Inside a robot joint, this ring backs the output bearing and carries the fixed toothed ring of a strain wave gear. The two must share one axis within 0.02 mm. Two per arm, 800 a year.

Positions run backward from the rear face of the bearing's outer ring, Ø65. A shim, Ø56 inside, lies between: nominally 0.2, and chosen from 0.1 to 0.35 to suit each measured bearing. A cap with a Ø65 bore holds the bearing from the front; its flange ends at 3.96, and closing it on your part must nip the bearing by 0.04.

The motor housing's flange begins at 7, with a Ø70 bore behind it. All flanges are Ø86.8 and share eight M3 screws on Ø81; a Ø3 dowel on that circle comes through the housing's flange and 2.5 into yours. Before those go in, two M2 screws must hold the cap to your part, and two more must pass through it into the housing.

The toothed ring seats at 22, with a Ø53.99 pilot 3 long and sixteen M3 × 16 screws on Ø62 through its 7.5 width. A Ø51 cup flexes inside. Peak torque is 107 N m.

Concentricity decides how this is made. The Ø65.02 spigot that is tight in the cap and the Ø54 bore that takes the gear's pilot are turned in one chucking, from 6061 tube. The bore runs straight through, which also leaves room for the flexing cup.

The flange is 3 mm thick and fills the space from 4 to 7. The cap's flange ends at 3.96, so the screws close 0.04 mm and nip the bearing through the shim.

Behind the flange a sleeve reaches back to the toothed ring. At Ø69.7 it clears the housing's bore, and its 7.85 mm wall holds the sixteen M3 threads, 9.3 mm deep. At peak each screw's share is 107 / (0.031 × 16) ≈ 216 N, which friction under a tightened M3 can carry.

In the flange, two M2 holes are tapped for the cap's screws and two are clear for the housing's, between the eight M3 holes.

The model, in build123d:

```python
"""Large backing ring. The gear's case: it backs the outer ring and carries the circular spline. Its flange lies under the link's screws, between cap and housing.
z runs forward, toward the bearing; the rear face of the bearing's outer ring lies at z = -3."""

import math
from types import SimpleNamespace as Sizes
from build123d import *

PITCH = {2: 0.4, 2.5: 0.45, 3: 0.5, 4: 0.7, 5: 0.8, 6: 1, 6.35: 1.27, 8: 1, 10: 1.5, 16: 1.5}  # M8 and M16 fine; 6.35 is 1/4-20
CLEARANCE = {2: 2.4, 2.5: 2.9, 3: 3.4, 4: 4.5, 5: 5.5, 6: 6.6}
CAP_HEAD = {2: 3.8, 2.5: 4.5, 3: 5.5, 4: 7, 5: 8.5, 6: 10, 6.35: 9.5}  # ISO 4762; 6.35: ASME B18.3
PRESS = 0.02
LEAD_IN, EDGE = 0.5, 0.3  # chamfers
NIP = 0.04
SHIM_T = 0.2
SEAM_GAP = 0.5
BEARING_BACK = -3
CAP_BACK = -7
BACKING_BACK = -10
TUBE_WALL = 0.5
TUBE_PLAY = 0.01
BRAKE_RECESS = 2
ENCODER_BOARD_T, DRIVE_BOARD_T, BOARD_GAP = 1, 1.6, 3  # BOARD_GAP: the stacking height of the Hirose DF12 3.0 pair
TIE_W = 2.5


def joint_size(**given):
    """The sizes of one module, and the levels that follow from them."""
    s = Sizes(**given)
    s.recess_d = s.mount_pcd + CAP_HEAD[s.mount_m] + 0.5
    s.flange_d = s.recess_d - 0.2
    s.race_d = round(s.cross_pitch + 4.5)  # inside of what clamps the outer ring
    s.shoulder_d = round(s.cross_pitch - 4.5)  # outside of what clamps the inner ring
    s.cap_d = s.cross_od + 5
    s.bearing_front = BEARING_BACK + s.cross_w
    s.hub_front, s.cap_front, s.output_face = s.bearing_front + 1.5, s.bearing_front + 2, s.bearing_front + 7
    s.dowel_r = s.skirt_d / 2 - s.dowel_d
    s.screw_level = SEAM_GAP + s.band_w / 2
    s.spline_front = s.spline_back + s.spline_w
    s.seal_front = s.spline_back - 0.7
    s.ball_front = s.seal_front - s.seal_w - 0.8
    s.stack_front = s.ball_front - s.ball_w - 1
    s.stack_back = s.stack_front - s.stack
    s.coil_end = (s.motor_length - s.stack) / 2
    s.rear_ball_front = s.stack_back - 1.5
    s.shield_front = s.stack_back - s.end_room
    s.shield_back = s.shield_front - 6.5
    s.brake_face = s.shield_back + BRAKE_RECESS
    s.brake_back = s.brake_face - s.brake_w
    s.tail_back = s.brake_back - 2  # of the bearing on the wire tube's tail
    s.shaft_tail = s.tail_back + s.tail_w + 0.5
    s.ring_seat_front = s.shaft_tail + s.tail_w
    s.ring_face = s.brake_back - 4.5
    s.encoder_front = s.ring_face - 1.5
    s.drive_front = s.encoder_front - ENCODER_BOARD_T - BOARD_GAP
    s.drive_back = s.drive_front - DRIVE_BOARD_T
    s.post_length = s.shield_back - s.encoder_front
    s.tube_back, s.tube_front = s.ring_face + 0.5, s.hub_front - NIP - 1
    s.tube_od, s.tube_id = s.tube_d - TUBE_PLAY, s.tube_d - 2 * TUBE_WALL
    s.tie_r = s.drive_bore / 2 + 4  # the harness leaves its socket, passes under a tie and bends over the edge bush
    s.bend_r = s.tie_r - TIE_W / 2
    return s


ARM_CORE = dict(
    core="Arm", m=3, mount_m=3, band_w=9, dowel_d=3, dowel_length=8, radial_screws=8, mount_screws=8, cross_w=10, roller=3.8, seat_edge=LEAD_IN,
    spline_back=-32.5, clamp_t=2, hub_m=4, hub_length=12, pin_pcd=24, pin_d=4,
    spline_m=3, stack=10, air_gap=0.6, slots=18, poles=20, end_room=6,
    ball="6804", ball_d=20, ball_od=32, ball_w=7, ball_land=23.8, boss_od=36, lip_d=25.5, washer_id=26.4, washer_t=0.4,
    seal_od=28, seal_w=4, end_d=19, flats=18, tail_w=4,
    brake_d=47, brake_w=12, brake_pcd=41, brake_hub_d=25, brake_length=14, output_ring_d=29, motor_ring_d=41,
    board_d=60, board_bore=16, drive_bore=19, post_pcd=53, lead_r=27, lead_hole=5, lead_d=1.8, socket_r=27, motor_plug_height=15, motor_plug_pitch=3.5,
    in_d=4, in_r=24, out_r=22, brake_torque=0.8, core_grams=dict(brake=90, disc=12, seal=1.5, washer=0.7))
LARGE = joint_size(
    **ARM_CORE, name="Large", drive="Arm", link_d=92, housing_d=75, case_d=75, shield_d=71, mount_pcd=81, skirt_d=83, out_d=4, drive_d=63,
    cross_d=40, cross_od=65, cross_pitch=52, hub_pcd=33, hub_screws=8,
    gear=20, gear_pitch=50.8, spline_d=70, spline_w=7.5, pilot_d=54, pilot_w=3, spline_pcd=62, spline_length=16, spline_screws=16, gear_torque=52,
    boss_d=32, boss_t=4, spigot_d=17.5, cup_pcd=24, cup_m=4, cup_length=12,
    tube_d=15, tube_seal_od=21, shaft_bore=16, insert_d=16.7, bow=3.5, tail="6702", tail_od=21, tail_land=16.8, ring_seat_d=17.5,
    motor_d=70, motor_length=20, stator_bore=51, rotor_bore=40, rim=2, motor_torque=0.75, rated=52, peak=107, speed=90,
    grams=dict(spline=130, cup=56, cam=84, stack=89, windings=103, rotor=72, outer=93, inner=67, motor_ring=16, output_ring=6, tail=3.4))


def polar(r, angle, z=0):
    return Vector(r * math.cos(math.radians(angle)), r * math.sin(math.radians(angle)), z)


def spaced(count, start=0):
    """Angles of an even ring; start is counted in steps."""
    return [(k + start) * 360 / count for k in range(count)]


def corners(profile):
    """A turned profile as (r, z, arc). Its points are (r, z), (r, z, chamfer) or (r, z, 0, radius of the arc that leads there)."""
    out = []
    for before, point, after in zip(profile[-1:] + profile[:-1], profile, profile[1:] + profile[:1]):
        r, z, size, arc = (*point, 0, 0)[:4]
        if not size:
            out.append((r, z, arc))
            continue
        for other in (before, after):
            length = math.dist(other[:2], (r, z))
            out.append((r + (other[0] - r) * size / length, z + (other[1] - z) * size / length, 0))
    return out


def half_section(profile):
    """The sketch of a profile in the XZ plane, to revolve about Z."""
    points = corners(profile)
    with BuildSketch(Plane.XZ) as sketch:
        with BuildLine():
            for (r0, z0, _), (r, z, arc) in zip(points[-1:] + points[:-1], points):
                RadiusArc((r0, z0), (r, z), arc) if arc else Line((r0, z0), (r, z))
        make_face()
    return sketch.sketch


def revolved(profile, plane=Plane.XY):
    """A turned shape about a plane's normal, to add or to cut."""
    return plane.location * Solid.revolve(half_section(profile).face(), 360, Axis.Z)


def hole(kind, at, along, d, depth, through=False, sink=0):
    """One hole. kind: "drill", "tap" or "ream"; depth: of the full size; sink: a countersink's diameter."""
    core = {"drill": d, "tap": d - PITCH.get(d, 0), "ream": d - 0.2}[kind]
    spare = {"drill": 0, "tap": 1.5 * PITCH.get(d, 0) + 0.2, "ream": 0.6}[kind]
    return Sizes(kind=kind, at=Vector(at), along=Vector(along), d=d, depth=depth, through=through, sink=sink,
                 core=round(core * 20 + 0.01) / 20, drilled=depth + (0 if through else spare))


def hole_ring(kind, pcd, angles, z, way, d, depth, **more):
    """Holes along the axis, from the face at z."""
    return [hole(kind, polar(pcd / 2, a, z), (0, 0, way), d, depth, **more) for a in angles]


def drills(holes):
    """What the holes take away; a blind one ends in the drill's point."""
    tools = []
    for h in holes:
        mouth = [(h.sink / 2, -0.5), (h.sink / 2, 0), (h.d / 2, (h.sink - h.d) / 2)] if h.sink else [(h.d / 2, -0.5)]
        if h.through:
            end = [(h.d / 2, h.depth + 0.3), (0, h.depth + 0.3)]
        else:
            step = [(h.core / 2, h.depth), (h.core / 2, h.drilled)] if h.drilled > h.depth else []
            end = [(h.d / 2, h.depth), *step, (0, h.drilled + 0.3 * h.core)]
        tools.append(revolved([(0, -0.5), *mouth, *end], Plane(h.at, z_dir=h.along)))
    return tools


def cap_angles(s):
    """Of the two screws that hold the cap on the backing ring, until the module is screwed into its link."""
    return spaced(s.mount_screws, 0.5)[:: s.mount_screws // 2]


def case_angles(s):
    """Of the two that hold both on the housing."""
    return [angle + 90 for angle in cap_angles(s)]


def dowel_angle(s):
    return spaced(s.mount_screws, 0.5)[1]


def mount_holes(s, front, back):
    """Through a flange, for the link's screws and dowel."""
    return [*hole_ring("drill", s.mount_pcd, spaced(s.mount_screws), front, -1, CLEARANCE[s.mount_m], front - back, through=True),
            *hole_ring("drill", s.mount_pcd, [dowel_angle(s)], front, -1, s.mount_m + 0.1, front - back, through=True)]


def backing_ring_profile(s):
    """Its spigot is tight in the cap, and is turned in one chucking with its bore, which takes the circular spline's pilot."""
    bore, spigot, sleeve, front = s.pilot_d / 2, (s.cross_od + PRESS) / 2, s.spline_d / 2 - 0.15, BEARING_BACK - SHIM_T
    return [(bore, front, 0.1), (spigot, front, EDGE), (spigot, CAP_BACK), (s.flange_d / 2, CAP_BACK, EDGE), (s.flange_d / 2, BACKING_BACK, EDGE),
            (sleeve, BACKING_BACK), (sleeve, s.spline_front, EDGE), (bore, s.spline_front, EDGE)]


def backing_ring_holes(s):
    flange = CAP_BACK - BACKING_BACK
    return [*mount_holes(s, CAP_BACK, BACKING_BACK),
            *hole_ring("tap", s.mount_pcd, cap_angles(s), CAP_BACK, -1, 2, flange, through=True),
            *hole_ring("drill", s.mount_pcd, case_angles(s), CAP_BACK, -1, CLEARANCE[2], flange, through=True),
            *hole_ring("tap", s.spline_pcd, spaced(s.spline_screws, 0.5), s.spline_front, 1, s.spline_m, s.spline_length - s.spline_w + 0.8)]


s = LARGE

with BuildPart() as backing:
    revolve(half_section(backing_ring_profile(s)), Axis.Z)
    add(drills(backing_ring_holes(s)), mode=Mode.SUBTRACT)

result = backing.part
```
